- Carries the wheels of the right-hand rubber track on a slope mower; 400 a year.
- Datum: x forward, z up from the ground, y from the track's middle.
- Fixed M20 axles at x -301 and 10, z 82, with wheels 118 mm across and 114 mm wide.
- Idler axle M20 at x 325, z 110. It must move 55 mm back and 11 mm ahead. Its disc is 142 × 20 mm.
- The parts clamped on each fixed axle fill 124 mm between the beam's inner faces, those on the idler's axle 122.8 mm; clamp force 38 kN.
- An M12 tension screw lies along x at y 0, z 110. Its nuts, from x 150 to 167, need an 18 mm spanner. They push on a 6 mm bulkhead, a separate plate welded into the beam at x 144 to 150.
- The track's inner face runs at z 23 below. Its guide horns, 26 mm high, reach 24 mm either side of the middle.
- Support: a tube along the inboard side, z 113 to 153, x -280 to 240.
- Worst load 1,570 N, in mud and stones.

A channel open downward lets the wheels in from below and holds each axle at both ends. I fold it from 4 mm S235, 132 mm wide outside and 95 mm deep, with two bends. Its inner faces stand 124 mm apart, so the fixed axles clamp solid; the idler's draws the flanges in by 0.6 mm a side.

The web's underside is at z 149, 8 mm above the wheels. The flanges end at z 58, 35 mm above the track band.

The two fixed axles get 21 mm holes, and the idler a slot with 66 mm of travel. A 28 mm wide opening in the web, from x 206 forward, clears the idler disc even when it is drawn right back. Wider cuts at both ends pass the guide horns.

A notch from x 150 to 189 opens the web and the outer flange down to the screw's axis, so that a spanner reaches the tension nuts.

CAD program (CadQuery, mm):

```python
"""Right track beam."""

import math

import cadquery as cq

PLATE = 4
CLEAR = {3: 3.4, 4: 4.5, 6: 6.6, 8: 9, 10: 11, 12: 13.5, 16: 17, 20: 21}  # clearance holes
BAND = 12
LUG_H = 11
WHEEL_R = 59
IDLER_PATH_R = 87
AXLE_Z = LUG_H + BAND + WHEEL_R
REAR_WHEEL, MIDDLE_WHEEL = (-301, AXLE_Z), (10, AXLE_Z)
IDLER = (325, LUG_H + BAND + IDLER_PATH_R)
BEAM_W, BEAM_TOP, BEAM_BOTTOM, BEAM_REAR, BEAM_FRONT, BEAM_NOSE = 132, 153, 58, -273, 334, 326
NOTCH_X, NOTCH_W, NOTCH_DEEP = 150, 39, 84
SLOT_BACK, SLOT_AHEAD = 55, 11
IDLER_T = 20


def bar(width, top, radius):
    """A long bar along x, standing on the beam's bottom level, with its two top edges rounded."""
    return (
        cq.Workplane("XY", origin=(0, 0, BEAM_BOTTOM))
        .box(800, width, top - BEAM_BOTTOM, centered=(True, True, False))
        .edges("|X and >Z")
        .fillet(radius)
    )


half, knee = BEAM_W / 2, BEAM_TOP - 2 * PLATE
nose_r = (knee - BEAM_BOTTOM) / 2
nose_z = BEAM_BOTTOM + nose_r

section = bar(BEAM_W, BEAM_TOP, 2 * PLATE).cut(bar(BEAM_W - 2 * PLATE, BEAM_TOP - PLATE, PLATE))

profile = (
    cq.Workplane("XZ")
    .moveTo(BEAM_REAR, BEAM_TOP)
    .lineTo(BEAM_REAR, knee)
    .lineTo(REAR_WHEEL[0] - 48, BEAM_BOTTOM)
    .lineTo(BEAM_NOSE, BEAM_BOTTOM)
    .threePointArc(
        (BEAM_NOSE + nose_r, nose_z),
        (BEAM_FRONT, nose_z + math.sqrt(nose_r**2 - (BEAM_FRONT - BEAM_NOSE) ** 2)),
    )
    .lineTo(BEAM_FRONT, BEAM_TOP)
    .close()
    .extrude(BEAM_W, both=True)
    .edges("<X")
    .fillet(22)
)

axle_holes = (
    cq.Workplane("XZ")
    .pushPoints([REAR_WHEEL, MIDDLE_WHEEL])
    .circle(CLEAR[20] / 2)
    .extrude(BEAM_W, both=True)
)
idler_slot = (
    cq.Workplane("XZ")
    .center(IDLER[0] + (SLOT_AHEAD - SLOT_BACK) / 2, IDLER[1])
    .slot2D(SLOT_BACK + SLOT_AHEAD + CLEAR[20], CLEAR[20])
    .extrude(BEAM_W, both=True)
)

# spanner notch at the tension nuts
notch = (
    cq.Workplane("XZ", origin=(NOTCH_X + NOTCH_W / 2, -half, BEAM_TOP))
    .rect(NOTCH_W, 2 * (BEAM_TOP - IDLER[1]))
    .extrude(-NOTCH_DEEP)
    .edges("|Y")
    .fillet(6)
)

# ways for the idler and for the track's horns
front_top = cq.Workplane("XY", origin=(BEAM_FRONT, 0, BEAM_TOP))
idler_way = front_top.rect(2 * 128, IDLER_T + 8).extrude(-PLATE).edges("|Z").fillet(6)
horn_way = front_top.rect(2 * 16, 60).extrude(-PLATE).edges("|Z").fillet(6)
rear_way = cq.Workplane("XY", origin=(BEAM_REAR - 22, 0, BEAM_TOP)).circle(48).extrude(-PLATE)

result = (
    section.intersect(profile)
    .cut(axle_holes)
    .cut(idler_slot)
    .cut(notch)
    .cut(idler_way)
    .cut(horn_way)
    .cut(rear_way)
)
```
